Two of these form the long sides of a small robot's body. Each carries two gearmotors with the wheels on their shafts, and every other panel is screwed to it. The same part must serve left and right. That makes 3,000 a year, for dry indoor use.

Datum: middle of the outer face; x along the body, depth inward.

- Gearmotors at x = ±71, mid-height, against the inner face: 7 mm boss, 2.5 mm proud; two M3 threads 17 mm apart along x, 4.5 mm deep, for M3 x 6 screws.
- Each wheel puts 24 N on its shaft, 17 mm outside the panel, and up to 0.45 N m of torque. In a turn, 7 N acts sideways at the floor, 47.5 mm below the axle.
- Floor and deck lie on faces 43 mm apart, with M3 screws at x = ±61, depth 7. The floor has 3 mm studs at x = ±24, depth 7. The deck has a spare 3.2 mm hole at x = 0, depth 7.
- End panels: faces inside at x = ±102, then 45° slopes, then lips 43.5 mm apart inside, straight from x = ±90.3 to ±75. M3 screws at x = ±83, depth 7.
- M3 nuts under the deck need room at x = −54, −38 and 9 (depth 11.5), and 39 and 55 (depth 12.5).

A channel suits this: a web for the motors and two inward flanges for everything else. I laser-cut it from 2 mm 5052-H32 aluminium, make two bends and powder coat it. Through 2 mm, an M3 x 6 screw enters the gearbox by 4 mm and stays 0.5 mm off the bottom; a sheet under 1.5 mm would let it bottom.

The web has a 7.4 mm hole for each motor's boss, with room for the coat, and 3.4 mm screw holes. It also has six spare 3.2 mm holes near each axle.

The flanges are 12 mm wide and 180 mm long, so they end on the straight part of the lips. Each has four 4.2 mm holes for clinch nuts, which give thin sheet a full M3 thread, and three 3.2 mm holes for the floor's studs and the deck's spare hole. These holes end only 0.9 mm and 1.4 mm from the bend, so they are drilled after bending. So are the web's four spare holes at x = ±64, which end 0.4 mm from a bend. The clinch nuts' holes and seats are masked from the coat, which would keep the nuts out. Notches 7 mm wide clear the users' nuts. Both flanges are alike, so the panel turns over to serve the other side.

The web runs to x = ±101.5 and tapers at 45° inside the end panels.

The part in FreeCAD (millimetres):

```python
"""Side panel. The outer face lies on z = 0; the flanges rise along +z."""

import FreeCAD as App
import Part
from FreeCAD import Vector
from math import cos, radians, sin, tan

WHEELBASE = 142
BODY_L, BODY_W, BODY_H = 208, 133, 47
SHEET = 2
BEND_R = 2  # inside radius of every bend
SEAM = 0.5  # gap between neighbouring panels, before the coat
M3_CLEAR = 3.4
SPARE_D = 3.2  # holes for the user's boards and sensors
SCREW_Y = 59.5  # line of the body screws
DECK_SCREW_X, LIP_SCREW_X = 61, 83
PAIRED_HOLES = [(-56.5, 26.5), (-2.5, 26.5), (-54, 55), (-38, 55), (0, SCREW_Y), (9, 55),
                (32.5, 34), (61.5, 34), (39, 39), (55, 39), (39, 54), (55, 54), (70.5, 40)]
PILOT_X = 24  # two studs in the floor locate each side panel
NOSE = 12  # leg of the 45 degree slopes; the lower slope and lip mirror the upper ones
LIP_PLAY = 0.5  # of the lips over the side panels' flanges; the coat takes half, and the screws close the rest
END_H = BODY_H + LIP_PLAY
FACE_H = END_H - 2 * NOSE
SIDE_H = BODY_H - 2 * SHEET
SIDE_L = BODY_L - 2 * (SHEET + SEAM)
SIDE_FACE_H = FACE_H - 2 * (SHEET + SEAM) * tan(radians(22.5))
FLANGE_L, FLANGE_W = 180, 12
NUT_ROOM_D = 7  # notches in the flanges, for M3 nuts under the deck's outer holes
EAR_H = 33  # the web's ends stay clear of the bends
SIDE_HOLE_D = 4
BOSS_HOLE_D = 7.4  # 25 mm gearbox face: its 7 mm boss, with room for the coat
OPTION_PCD, OPTION_OFFSET = 31, 7  # six spare holes, on the screw circle of a 37 mm gearbox
CLINCH_HOLE_D = 4.2  # M3 self-clinching nut
MOTOR_SCREW_SPAN = 17


def side_web():
    """The side panel's web between its bends, with the holes for two gearmotors."""
    flat_h = SIDE_H - 2 * (BEND_R + SHEET)
    ear_x = SIDE_L / 2 - (EAR_H - SIDE_FACE_H) / 2
    quarter = [(SIDE_L / 2, SIDE_FACE_H / 2), (ear_x, EAR_H / 2), (FLANGE_L / 2, EAR_H / 2), (FLANGE_L / 2, flat_h / 2)]
    upper = quarter + [(-x, y) for x, y in quarter[::-1]]
    outline = [Vector(x, y, 0) for x, y in upper + [(-x, -y) for x, y in upper]]
    web = Part.Face(Part.makePolygon(outline + outline[:1])).extrude(Vector(0, 0, SHEET))

    holes = [(0, 0, SIDE_HOLE_D)]
    for side in (-1, 1):
        motor_x = side * WHEELBASE / 2
        holes.append((motor_x, 0, BOSS_HOLE_D))
        holes += [(motor_x + dx, 0, M3_CLEAR) for dx in (-MOTOR_SCREW_SPAN / 2, MOTOR_SCREW_SPAN / 2)]
        option_x = side * (WHEELBASE / 2 - OPTION_OFFSET)
        for angle in range(30, 390, 60):
            a = radians(angle)
            holes.append((option_x + OPTION_PCD / 2 * cos(a), OPTION_PCD / 2 * sin(a), SPARE_D))
    return web.cut([Part.makeCylinder(d / 2, SHEET, Vector(x, y, 0)) for x, y, d in holes])


def side_flange():
    """The flange on the +y side, with its bend."""
    y, z = SIDE_H / 2 - BEND_R - SHEET, BEND_R + SHEET  # centre of the bend

    def point(dy, dz):
        return Vector(-FLANGE_L / 2, y + dy, z + dz)

    def bend(r):
        return Part.Arc(point(0, -r), point(r * sin(radians(45)), -r * cos(radians(45))), point(r, 0)).toShape()

    inner, outer = BEND_R, BEND_R + SHEET
    top = FLANGE_W - z
    profile = Part.Wire([
        bend(outer),
        Part.makeLine(point(outer, 0), point(outer, top)),
        Part.makeLine(point(outer, top), point(inner, top)),
        Part.makeLine(point(inner, top), point(inner, 0)),
        bend(inner),
        Part.makeLine(point(0, -inner), point(0, -outer)),
    ])
    return Part.Face(profile).extrude(Vector(FLANGE_L, 0, 0))


FLANGE_HOLE_AT = BODY_W / 2 - SCREW_Y  # from the side's outer face
CLINCH_XS = (-LIP_SCREW_X, -DECK_SCREW_X, DECK_SCREW_X, LIP_SCREW_X)
FLANGE_HOLES = [*[(x, CLINCH_HOLE_D) for x in CLINCH_XS], *[(x, SPARE_D) for x in (-PILOT_X, 0, PILOT_X)]]
FLANGE_NOTCHES = [(x, BODY_W / 2 - y) for x, y in PAIRED_HOLES if BODY_W / 2 - FLANGE_W - NUT_ROOM_D / 2 < y < SCREW_Y]


def flange_notches():
    """Cutters for the notches in both flanges' edges; depth is measured from the side's outer face."""
    r = NUT_ROOM_D / 2
    y = -SIDE_H / 2
    notches = []
    for x, depth in FLANGE_NOTCHES:
        left, right = Vector(x - r, y, depth), Vector(x + r, y, depth)
        up = Vector(0, 0, NUT_ROOM_D)
        profile = Part.Wire([
            Part.Arc(left, Vector(x, y, depth - r), right).toShape(),
            Part.makeLine(right, right + up),
            Part.makeLine(right + up, left + up),
            Part.makeLine(left + up, left),
        ])
        notches.append(Part.Face(profile).extrude(Vector(0, SIDE_H, 0)))
    return notches


flange = side_flange()
panel = side_web().multiFuse([flange, flange.mirror(Vector(0, 0, 0), Vector(0, 1, 0))]).removeSplitter()
flange_holes = [Part.makeCylinder(d / 2, SIDE_H, Vector(x, -SIDE_H / 2, FLANGE_HOLE_AT), Vector(0, 1, 0))
                for x, d in FLANGE_HOLES]
panel = panel.cut(flange_holes + flange_notches())

result = panel
Part.show(result)
```
